Protect a motor's encoder from water jets and give its leads a way in. The datum is the sealing face on the 80 mm square rear shield, where a 62 mm dais stands 2 mm high inside a flat gasket 63 to 68.6 mm across. The gasket is 1.5 mm thick and lies in a recess 1.2 mm deep in that face, so the cover bears on metal. Four M3 screws enter the shield at (20, 32) mm from the axis and its quarter turns. The motor's four mounting bolts pass the shield's cut-back corners on a 90 mm circle, and the cover has to leave them free. The encoder is 46 mm across and reaches 27 mm from the datum, and wire loops have to lie round it. The ears of its spring tether, screwed to the dais, reach 61 mm across. On top, 35 mm above the axis, an outlet block 32 mm wide needs a flat seat from 8 to 34.5 mm, with M2.5 threads 12.4 mm either side of centre at 11.7 and 22.5 mm. Lead plugs of about 16 x 5 mm are passed in under the block. Inside it reaches about 95 °C. The cover may be up to 50 mm deep; 20,000 are needed yearly.

Drum, flange and outlet seat come out of one die in A380, with a slide for the side opening. Only the rim, the seats and the holes are machined, and paint protects the rest.

The cover is 35 mm deep with a 2.5 mm end wall. Its hollow tapers from about 61 to 59.5 mm for the core's draft, which leaves roughly 7 mm round the encoder for the wires and 5.5 mm behind it. A 62.1 mm bore, 2.5 mm deep, centres the cover on the dais before the screws go in, and clears the tether's ears by about 0.5 mm a side.

The flange is 5 mm thick, and its 3.4 mm holes lie outside the gasket, so the screws need no seals. On top, a tower 32.6 mm wide gives the outlet block a flat seat. Its 17 x 14.5 mm hatch takes the plugs, and the M2.5 threads are blind, 4.8 mm deep, so no water passes along them.

CAD program (FreeCAD, mm):

```python
"""Encoder cover."""

import math
import FreeCAD as App
import Part
from FreeCAD import Vector

EDGE_R = 0.8
COVER_L = 35
STOCK = 0.5
DAIS_D = 62
COVER_D, COVER_BASE_D, COVER_WALL, COVER_EDGE_R = 66, 68.4, 2.5, 0.8
RIM_W, RIM_FLAT, RIM_RELIEF_R, RIM_T, RIM_EDGE_R = 70, 46.5, 6, 5, 0.5
COVER_SCREW_AT = (20, 32)
M3_HOLE = 3.4
TOWER_W, TOWER_Y, TOWER_DRAFT, TOWER_CHAMFER = 32.6, 35, 1, 0.4
OUTLET_THREAD = 4.8
COVER_SEAT_D, COVER_SEAT_L = DAIS_D + 0.1, 2.5
HATCH_W, HATCH_L, HATCH_Z, HATCH_R = 17, 14.5, 21.75, 3
OUTLET_BACK = 0.5
OUTLET_SCREW_X = 12.4
OUTLET_SCREW_YS = (12, 22.8)
ORIGIN, Z_AXIS = Vector(0, 0, 0), Vector(0, 0, 1)


def lean(height, degrees):
    return height * math.tan(math.radians(degrees))


def pinwheel(x, y):
    return [(x, y), (-y, x), (-x, -y), (y, -x)]


COVER_SCREWS = pinwheel(*COVER_SCREW_AT)
OUTLET_SCREWS = [(side * OUTLET_SCREW_X, y) for side in (-1, 1) for y in OUTLET_SCREW_YS]
TAP_DRILL = {2.5: 2.05, 3: 2.5, 4: 3.3, 6: 5}
PITCH = {2.5: 0.45, 3: 0.5, 4: 0.7, 6: 1}


def rounded(points, radii):
    """A closed wire through the points, each corner rounded to its radius (0 leaves it sharp)."""
    corners = []
    for i, (p, r) in enumerate(zip(points, radii)):
        if r == 0:
            corners.append((p, None, p))
            continue
        a = (points[i - 1] - p).normalize()
        b = (points[(i + 1) % len(points)] - p).normalize()
        half = a.getAngle(b) / 2
        reach = r / math.tan(half)
        middle = p + (a + b).normalize() * (r / math.sin(half) - r)
        corners.append((p + a * reach, middle, p + b * reach))
    edges = []
    for i, (start, middle, end) in enumerate(corners):
        if middle is not None:
            edges.append(Part.Arc(start, middle, end).toShape())
        edges.append(Part.LineSegment(end, corners[(i + 1) % len(corners)][0]).toShape())
    return Part.Wire(edges)


def half_section(points):
    """A closed (radius, z) outline, ready to revolve."""
    outline = [Vector(0, r, z) for r, z in points]
    return Part.Face(Part.makePolygon(outline + outline[:1]))


def relieved_square(width, flat, relief_r, z=0, inset=0):
    """The rim's outline: a square whose corners are relieved for the motor's mounting bolts."""
    w, f = width / 2 - inset, flat / 2 - inset
    points = [
        (w, -f), (w, f), (f, f),
        (f, w), (-f, w), (-f, f),
        (-w, f), (-w, -f), (-f, -f),
        (-f, -w), (f, -w), (f, -f),
    ]
    return rounded([Vector(x, y, z) for x, y in points], [EDGE_R, EDGE_R, relief_r + inset] * 4)


def drill_depth(d, thread_depth):
    """To the point of a 140 degree tap drill."""
    return thread_depth + 1.6 * PITCH[d] + lean(TAP_DRILL[d] / 2, 20)


def tapped_hole(d, depth):
    """A blind tapped hole that runs down from z = 0: the thread, and the tap drill's end beneath it."""
    r, point = TAP_DRILL[d] / 2, -drill_depth(d, depth)
    section = half_section([(0, 0), (d / 2, 0), (d / 2, -depth), (r, -depth), (r, point + lean(r, 20)), (0, point)])
    return section.revolve(ORIGIN, Z_AXIS, 360)


def cover_room():
    """The hollow that the die's core leaves in the cover."""
    r, floor = COVER_SEAT_D / 2 - 0.3, COVER_L - COVER_WALL
    room = Part.makeCone(r, r - lean(floor, 1.8), floor + STOCK, Vector(0, 0, -STOCK))
    return room.makeFillet(1.5, [e for e in room.Edges if e.CenterOfMass.z > floor - 0.01])


def cover_hatch(top=TOWER_Y + 2):
    """The opening for the wires, which a slide forms."""
    outlines = []
    for y in (top, TOWER_Y - 8):
        grown = lean(y - TOWER_Y, 4)
        x, z = HATCH_W / 2 + grown, HATCH_L / 2 + grown
        points = [Vector(i * x, y, HATCH_Z + k * z) for i, k in ((-1, -1), (1, -1), (1, 1), (-1, 1))]
        outlines.append(rounded(points, [HATCH_R + grown] * 4))
    return Part.makeLoft(outlines, True, True)


def cover_outside():
    height, grown = COVER_L + STOCK, lean(COVER_L + STOCK, TOWER_DRAFT)
    foot_r = (COVER_BASE_D - (COVER_BASE_D - COVER_D) * (RIM_T + STOCK) / height) / 2

    rim = Part.makeLoft(
        [relieved_square(RIM_W, RIM_FLAT, RIM_RELIEF_R, z, lean(z + STOCK, 2.2)) for z in (-STOCK, RIM_T)], True, True
    )
    rim = rim.makeFillet(RIM_EDGE_R, [e for e in rim.Edges if e.CenterOfMass.z > RIM_T - 0.01])
    # between rim and drum
    blend = [
        (0, 0),
        (foot_r + RIM_EDGE_R + 0.05, 0),
        (foot_r + RIM_EDGE_R + 0.05, RIM_T),
        (foot_r, RIM_T),  # toe
        (foot_r - 0.1, RIM_T + 1),
        (0, RIM_T + 1),
    ]
    blend = Part.Face(rounded([Vector(0, r, z) for r, z in blend], [0, 0, 0, RIM_EDGE_R, 0, 0]))
    rim = rim.fuse(blend.revolve(ORIGIN, Z_AXIS, 360))

    # the drum's seam lies inside the tower
    drum = half_section([(0, -STOCK), (COVER_BASE_D / 2, -STOCK), (COVER_D / 2, COVER_L), (0, COVER_L)])
    drum = drum.revolve(ORIGIN, Z_AXIS, 360)
    # the wedge narrows along y, then is stood upright
    tower = Part.makeWedge(
        -TOWER_W / 2 - grown, -STOCK, -(TOWER_Y + 0.2 + grown), -(TOWER_Y + 0.2), -TOWER_W / 2,
        TOWER_W / 2 + grown, COVER_L, 0, -grown, TOWER_W / 2,
    ).rotated(ORIGIN, Vector(1, 0, 0), 90)
    part = drum.fuse(tower).removeSplitter()
    part = part.makeFillet(COVER_EDGE_R, [
        e for e in part.Edges
        if e.Length > COVER_L and abs(e.CenterOfMass.z - COVER_L / 2) < 1 and 1 < e.CenterOfMass.y < TOWER_Y - 2
    ])
    part = part.makeFillet(COVER_EDGE_R, [
        e for e in part.Edges if e.CenterOfMass.z > COVER_L - 0.001 and e.CenterOfMass.y < TOWER_Y
    ])
    return part.fuse(rim).removeSplitter()


def cover_casting():
    return cover_outside().cut(cover_room()).cut(cover_hatch())


TOWER_TOP = App.Placement(Vector(0, TOWER_Y, COVER_L - OUTLET_BACK), App.Rotation(Vector(1, 0, 0), -90))

r = COVER_SEAT_D / 2

# what machining leaves: the foot at z = 0, the tower's face and its chamfer
kept = [
    (-50, 0),
    (TOWER_Y, 0),
    (TOWER_Y, COVER_L - TOWER_CHAMFER),
    (TOWER_Y - TOWER_CHAMFER - 5, COVER_L + 5),
    (-50, COVER_L + 5),
]
kept = [Vector(-50, y, z) for y, z in kept]
kept = Part.Face(Part.makePolygon(kept + kept[:1])).extrude(Vector(100, 0, 0))
part = cover_casting().common(kept)

seat = half_section([(0, 0), (r + 0.3, 0), (r, 0.3), (r, COVER_SEAT_L), (0, COVER_SEAT_L)])
part = part.cut(seat.revolve(ORIGIN, Z_AXIS, 360))
for x, y in COVER_SCREWS:
    part = part.cut(Part.makeCylinder(M3_HOLE / 2, COVER_L + 2, Vector(x, y, -1)))
for x, y in OUTLET_SCREWS:
    hole = tapped_hole(2.5, OUTLET_THREAD).translated(Vector(x, y, 0))
    part = part.cut(hole.transformed(TOWER_TOP.toMatrix()))

result = part
Part.show(result)
```
